- Carries one corner of a 41 kg benchtop machine between its deck and its floor; 120 wanted yearly.
- Datum: the post's axis, 15 mm in from both edges of the deck.
- Deck underside to floor top: 72.5 mm.
- The deck is 10 mm thick, with a countersunk hole for an M5 x 20 screw on the axis.
- Below, an M5 screw comes up through rubber foot and floor and reaches 10.3 mm past the floor's top.
- Load: up to 210 N, straight down, when the machine rocks on two feet.
- Room: a sheet skirt stands round the deck. Its inner face is 4.8 mm in from the deck's edges and has a 12 mm corner radius.

The load is slight: 210 N on an 18 mm bar with an M5 hole is about 0.9 MPa. What matters is length, square ends and two sound threads, so the post is turned from 6061-T6 bar and keeps the bar's own surface.

Diameter comes from the corner of the skirt. The post's axis lies 2.55 mm off the centre of the 12 mm corner radius, so an 18 mm post leaves 12 − 9 − 2.55 = 0.45 mm. A 20 mm bar would foul the sheet.

Both ends are faced to 72.5 mm and tapped M5, 13 mm deep. The screws reach in 10 and 10.3 mm, two diameters, and neither bottoms. The ends are alike, so the post can't be fitted wrong way up. A 0.5 mm chamfer breaks each rim.

The model, in build123d:

```python
"""Corner post."""

from build123d import *

DECK_T = 10
DECK_Z = 96
UNDER_Z = DECK_Z - DECK_T
FOOT_H = 12
THIN = 1.5
SKIRT_Z = FOOT_H + THIN
POST_D = 18
PITCH = {3: 0.5, 4: 0.7, 5: 0.8, 6: 1, 8: 1.25}
Z = Vector(0, 0, 1)
UP = (Align.CENTER, Align.CENTER, Align.MIN)
CUT = Mode.SUBTRACT


def toward(at, way, x_dir=None):
    """A place whose z points along way."""
    return Plane(origin=at, x_dir=x_dir, z_dir=way).location


def drill(places, way, d, deep, mode=CUT):
    with Locations(*[toward(p, way) for p in places]):
        Cylinder(d / 2, deep, align=UP, mode=mode)


def tap(places, way, m, deep):
    """Blind threads, with the core hole two pitches deeper."""
    drill(places, way, m, deep)
    drill(places, way, m - PITCH[m], deep + 2 * PITCH[m])


with BuildPart() as post:
    Cylinder(POST_D / 2, UNDER_Z - SKIRT_Z, align=UP)
    chamfer(post.edges().filter_by(GeomType.CIRCLE), 0.5)
    tap([(0, 0, 0)], Z, 5, 13)
    tap([(0, 0, UNDER_Z - SKIRT_Z)], -Z, 5, 13)

result = post.part
```
